Behind a servo motor's rear bearing, this piece holds the lamp and fixed slit of an optical encoder under a turning glass disc, and the circuit board over it; 20,000 a year, at up to about 100 °C. From its seat on the housing and the shaft axis, with the lamp at 0°: it sits in a 48 mm recess and is held by two M2 screws at 21.5 mm radius, at ±90°; the disc is 33 mm across with its underside at 11.7 mm; the 6 × 6 × 0.5 mm slit glass is centred at 13 mm radius, 0.2 mm under the disc. The lamp's can is 4.7 mm across with a 5.4 mm rim and two leads that leave outward, and the board rests at 15.5 mm on three 2.2 mm tapping screws at 20.5 mm radius, at 60°, 180° and 300°. The turning hub is up to 17.5 mm across, and the holder must allow slight centring and 3° of rotation each way.

The slit's 0.2 mm gap must survive heat, so the material is PPS with 40% glass, moulded in one piece.

A base ring 2 mm thick and 47.65 mm across leaves 0.35 mm in the recess for centring. Two curved slots, 2.4 mm wide, give the 3° each way. A wall of 35 mm bore rises to 14 mm and clears the disc by 1 mm all round.

From this wall a deck reaches in to the lamp's pod at 13 mm radius. The pod is 7.5 mm across, so it stays 0.5 mm outside the hub's largest diameter. The lamp enters from below into a 4.9 mm hole, and its leads leave through a 6 mm wide tunnel.

The slit's seat is milled at 11 mm height, since a moulded face would not hold the gap. Milling leaves a fence 0.3 mm high at 16 mm radius, which squares the glass and sets its place.

Three posts carry the board, with 1.8 mm pilot holes, and are cored from below against sink marks.

CAD program (FreeCAD, mm):

```python
"""Encoder holder. The slit's seat is milled, and leaves a fence that sets the slit's radius and squares it."""

import math
import FreeCAD as App
import Part
from FreeCAD import Vector

CORE_DRAFT = 3
RIM_BORE = 48
OPTIC_R = 13
SLIT_SIDE = 6
FENCE_H = 0.3
LED_D = 4.7
HOLDER_BASE, HOLDER_BORE, HOLDER_WALL, HOLDER_WALL_H, HOLDER_DRAFT = 2, 35, 1.5, 14, 1
POD_D, POD_FROM, POD_TO, POD_DECK, LED_PLAY = 7.5, 6, 11, 2, 0.2
TUNNEL_W = 6
POST_R, POST_D, POST_H, POST_PILOT, POST_DEPTH, POST_CORE = 20.5, 5.2, 15.5, 1.8, 6, 2.4
HOLDER_SCREW_R, HOLDER_SCREW_HOLE, HOLDER_PLAY, HOLDER_TURN = 21.5, 2.4, 0.35, 3  # the play centres the slit, and 3 degrees each way trim the pole angle


def polar(radius, angle):
    return Vector(radius * math.cos(math.radians(angle)), radius * math.sin(math.radians(angle)), 0)


def circle_of(radius, count, start=0):
    return [polar(radius, start + 360 * k / count) for k in range(count)]


def slope(angle):
    return math.tan(math.radians(angle))


def half_section(points):
    """A closed outline of (radius, z) points, to be revolved about z."""
    corners = [Vector(r, 0, z) for r, z in points]
    return Part.Face(Part.makePolygon(corners + corners[:1]))


def drafted_round(radius, height, base, draft):
    """A round boss or core that narrows upwards from its base."""
    return Part.makeCone(radius, radius - height * slope(draft), height, base)


def drafted_block(x_from, x_to, width, z, height, draft):
    """A block, centred on y = 0, that narrows upwards on all four sides."""
    outlines = []
    for rise in (0, height):
        inset = rise * slope(draft)
        x1, x2, y = x_from + inset, x_to - inset, width / 2 - inset
        corners = [Vector(x1, -y, z + rise), Vector(x2, -y, z + rise), Vector(x2, y, z + rise), Vector(x1, y, z + rise)]
        outlines.append(Part.makePolygon(corners + corners[:1]))
    return Part.makeLoft(outlines, True, True)


def arc_slot(radius, start, end, width, height):
    """A slot along an arc about z, with round ends."""
    r, middle = width / 2, (start + end) / 2
    inner, outer = radius - r, radius + r
    edges = [
        Part.Arc(polar(outer, start), polar(outer, middle), polar(outer, end)).toShape(),
        Part.Arc(polar(outer, end), polar(radius, end) + polar(r, end + 90), polar(inner, end)).toShape(),
        Part.Arc(polar(inner, end), polar(inner, middle), polar(inner, start)).toShape(),
        Part.Arc(polar(inner, start), polar(radius, start) + polar(r, start - 90), polar(outer, start)).toShape(),
    ]
    return Part.Face(Part.Wire(edges)).extrude(Vector(0, 0, height))


HOLDER_POSTS = circle_of(POST_R, 3, 60)
HOLDER_OUT = HOLDER_BORE / 2 + HOLDER_WALL


def holder_front_room():
    """What the mould's front half forms: the room under the lamp's deck, the tunnel for its leads and the cores of the posts."""
    lean = slope(HOLDER_DRAFT)
    room = Part.makeCone(HOLDER_BORE / 2 + POD_FROM * lean, HOLDER_BORE / 2, POD_FROM)
    tunnel = drafted_block(HOLDER_OUT + 1 - TUNNEL_W, HOLDER_OUT + 1 + TUNNEL_W, TUNNEL_W, 0, POD_FROM, CORE_DRAFT)
    cores = [drafted_round(POST_CORE / 2, POST_H - POST_DEPTH - 1.5, post, HOLDER_DRAFT) for post in HOLDER_POSTS]
    return room.multiFuse([tunnel] + cores).removeSplitter()


def holder_moulding():
    """The lamp's pod lies on +x, as moulded."""
    lean, inner, pod, lamp = slope(HOLDER_DRAFT), HOLDER_BORE / 2, POD_TO + FENCE_H - POD_FROM, (LED_D + LED_PLAY) / 2
    rim = (RIM_BORE - HOLDER_PLAY) / 2
    holder = half_section([(inner, 0), (rim, 0), (rim, HOLDER_BASE), (HOLDER_OUT, HOLDER_BASE), (HOLDER_OUT - (HOLDER_WALL_H - HOLDER_BASE) * lean, HOLDER_WALL_H),
                           (inner + (HOLDER_WALL_H - POD_FROM) * lean, HOLDER_WALL_H), (inner, POD_FROM)]).revolve(Vector(0, 0, 0), Vector(0, 0, 1), 360)
    root = [e for e in holder.Edges if isinstance(e.Curve, Part.Circle)
            and abs(e.Curve.Radius - HOLDER_OUT) < 0.01 and abs(e.Curve.Center.z - HOLDER_BASE) < 0.01]
    holder = holder.makeFillet(0.3, root)

    posts = [drafted_round(POST_D / 2, POST_H - HOLDER_BASE, post + Vector(0, 0, HOLDER_BASE), HOLDER_DRAFT) for post in HOLDER_POSTS]
    deck = drafted_block(OPTIC_R, inner + 0.5, TUNNEL_W, POD_FROM, POD_DECK, HOLDER_DRAFT)  # deck from the wall to the pod
    pod_at = Vector(OPTIC_R, 0, POD_FROM)
    holder = holder.multiFuse(posts + [deck, drafted_round(POD_D / 2, pod, pod_at, HOLDER_DRAFT)]).removeSplitter()

    holder = holder.cut(holder_front_room())
    holder = holder.cut(Part.makeCone(lamp, lamp + pod * lean, pod, pod_at))
    for post in HOLDER_POSTS:
        holder = holder.cut(Part.makeCylinder(POST_PILOT / 2, POST_DEPTH, post + Vector(0, 0, POST_H - POST_DEPTH)))
    for angle in (90, 270):
        holder = holder.cut(arc_slot(HOLDER_SCREW_R, angle - HOLDER_TURN, angle + HOLDER_TURN, HOLDER_SCREW_HOLE, HOLDER_BASE))
    return holder


seat = Part.makeBox(POD_D, POD_D, FENCE_H, Vector(OPTIC_R + SLIT_SIDE / 2 - POD_D, -POD_D / 2, POD_TO))

result = holder_moulding().cut(seat).removeSplitter()
Part.show(result)
```
